A mapping aircraft lands under a parachute on four cords. This part anchors one of the two rear cords at the wing root.

It can draw on a bonded carbon sleeve, 12 mm outside, and on the flat plastic face that the sleeve sticks out of by 3.5 mm. From the sleeve's axis, with y aft and z up, the face runs from y -12 to 36, and it's clear down to z -12. The cord, 2 mm thick, must leave at y 28, where the upper skin lies at z 4.4. A notch in the rim lets the part through there, from y 22.7 to 33.3 and down to z -0.4. Nothing may stand out beyond the sleeve's end, because the removable wing sits there.

If one rear cord catches the opening alone it pulls 130 N, upwards or aft. Salt air and rain are normal. We build 2,000 aircraft a year with two of these each.

The cord pulls 28 mm from the only firm support, so this is a short lever as much as an eye. 130 N x 28 mm is 3.6 N·m.

I blank it from 1.5 mm stainless 304 strip: strong enough in that thickness, and in salt air it may stain but doesn't waste away. One end rings the sleeve with a 12.1 mm hole, the 0.1 mm being for glue. Through the ring's middle the steel above and below the hole is 2.4 and 2.9 mm high. Taking the moment as a couple between them, about 15 mm apart, the upper one sees roughly 67 MPa, a third of the steel's yield. A round ring could still turn on a round sleeve, so it's glue that holds the moment. The flat must be glued to the plastic face as well: it has some 440 mm² there, and the glue sees only about 1 MPa.

The arm tapers to about 9 mm at its neck and turns up through the notch, 10 mm wide. The eye is 4 mm across at z 8.6, so its lower edge stands 2.2 mm above the skin. Tumbling rounds the edges, so that they don't cut the cord.

The part in CadQuery (millimetres):

```python
"""Rear parachute hook, drawn flat: the brief's y and z are x and y here, and the sleeve's axis lies at x 524, y 133. z = 0 is the middle of the steel's thickness."""

import math
import cadquery as cq

LEADING = 309
REAR_SLEEVE = (12, 10, 260)
REAR_AT = (LEADING + 215, 133)
REAR_EYE = (552, 141.6)
EYE = 4
EYE_WIDE = 10
EYE_THICK = 1.5


def outline(sheet, corners):
    """A closed wire through corners (u, v, radius), listed anticlockwise."""
    points, bends = [cq.Vector(u, v) for u, v, _ in corners], []
    for before, point, after, (_, _, radius) in zip([points[-1], *points], points, [*points[1:], points[0]], corners):
        come, go = (point - before).normalized(), (after - point).normalized()
        turn = math.atan2(come.cross(go).z, come.dot(go))
        inward = cq.Vector(-come.y - go.y, come.x + go.x).normalized()
        back, rise = radius * abs(math.tan(turn / 2)), math.copysign(radius * (1 / math.cos(turn / 2) - 1), turn)
        bends.append((point - come * back, point + inward * rise, point + go * back))
    sheet = sheet.moveTo(bends[-1][2].x, bends[-1][2].y)
    for start, middle, end in bends:
        sheet = sheet.lineTo(start.x, start.y).threePointArc((middle.x, middle.y), (end.x, end.y))
    return sheet.close()


def plate(thickness, corners, holes=()):
    """holes: u, v, diameter."""
    sheet = outline(cq.Workplane("XY").workplane(offset=-thickness / 2), corners)
    for u, v, diameter in holes:
        sheet = sheet.moveTo(u, v).circle(diameter / 2)
    return sheet.extrude(thickness)


def rear_hook_flat():
    """Outline and holes of the rear hook, in y and z."""
    (rear_y, rear_z), (rear, eye_z), half = REAR_AT, REAR_EYE, EYE_WIDE / 2
    corners = [
        (rear_y - 9, rear_z - 9, 8),
        (rear_y + 8, rear_z - 9, 20),
        (rear + half, rear_z - 7, 6),
        (rear + half, eye_z + half, half - 0.1),
        (rear - half, eye_z + half, half - 0.1),
        (rear - half, rear_z + 1, 1.5),
        (rear_y + 4, rear_z + 8.5, 6),
        (rear_y - 9, rear_z + 8.5, 8),
    ]
    return corners, [(*REAR_AT, REAR_SLEEVE[0] + 0.1), (*REAR_EYE, EYE)]


result = plate(EYE_THICK, *rear_hook_flat())
```
